An optical encoder good for 120 °C has to turn with a motor shaft whose end may reach about 167 °C. This part joins the two and keeps them apart.
- Shaft: a female taper, 9.25 at its mouth, 1 : 10, 12.5 long. The mouth lies 3.25 inside the shaft's end, behind a 60° centre 13 wide.
- Encoder: a male taper of the same size, 10 long. It must seat 30 further back than the shaft's own taper.
- One central M5 screw passes through everything and draws both joints tight.
- The stub turns inside a 31 mm bore.
- Encoder accuracy depends on both tapers running true with each other.
- 1,000 a year.

Heat has to find this a poor path, so the stub is stainless 303, at about 16 W/mK a third of carbon steel. A neck 9.25 mm across and 6 mm long, bored 5.5 mm for the screw, has only 43 mm² of metal and resists by about 9 K/W. The body up to the encoder's seat adds about 5. The M5 screw still carries some heat past it, so the encoder's temperature must be measured.

The neck also holds the body clear of the shaft's end. Behind it the stub is 15 mm across, enough for a 2.9 mm wall round the encoder's taper and well inside the 31 mm bore.

The front is a 10 mm male taper. The rear repeats the shaft's female taper 30 mm further back. Both are turned from cold-drawn bar in one holding, so that they run true, before the stub is parted off.

CAD program (CadQuery, mm):

```python
"""Encoder stub."""

import cadquery as cq

CLEARANCE = {3: 3.4, 4: 4.5, 5: 5.5, 8: 9}
LEAD_IN = 0.5
TAPER_D = 9.25
TAPER = 0.1
TAPER_PILOT_D = 8
STUB_RISE, STUB_D, STUB_NECK_L = 30, 15, 6
ENCODER_TAPER_L = 10


r, neck, end = STUB_D / 2, TAPER_D / 2, STUB_RISE + LEAD_IN
tip, floor = neck - TAPER * ENCODER_TAPER_L / 2, STUB_RISE - (TAPER_D - TAPER_PILOT_D) / TAPER
stub = (
    cq.Workplane("XZ")
    .polyline([(0, -ENCODER_TAPER_L), (tip, -ENCODER_TAPER_L), (neck, 0), (neck, STUB_NECK_L), (r - LEAD_IN, STUB_NECK_L), (r, STUB_NECK_L + LEAD_IN),
               (r, end - LEAD_IN), (r - LEAD_IN, end), (0, end)])
    .close()
    .revolve(360, (0, 0), (0, 1))
)
# the encoder's seat, and the way for the central screw
seat = (
    cq.Workplane("XZ")
    .polyline([(0, floor), (TAPER_PILOT_D / 2, floor), (neck, STUB_RISE), (neck + LEAD_IN, end), (0, end)])
    .close()
    .revolve(360, (0, 0), (0, 1))
)
stub = stub.cut(seat).faces("<Z").workplane().hole(CLEARANCE[5])

result = stub
```
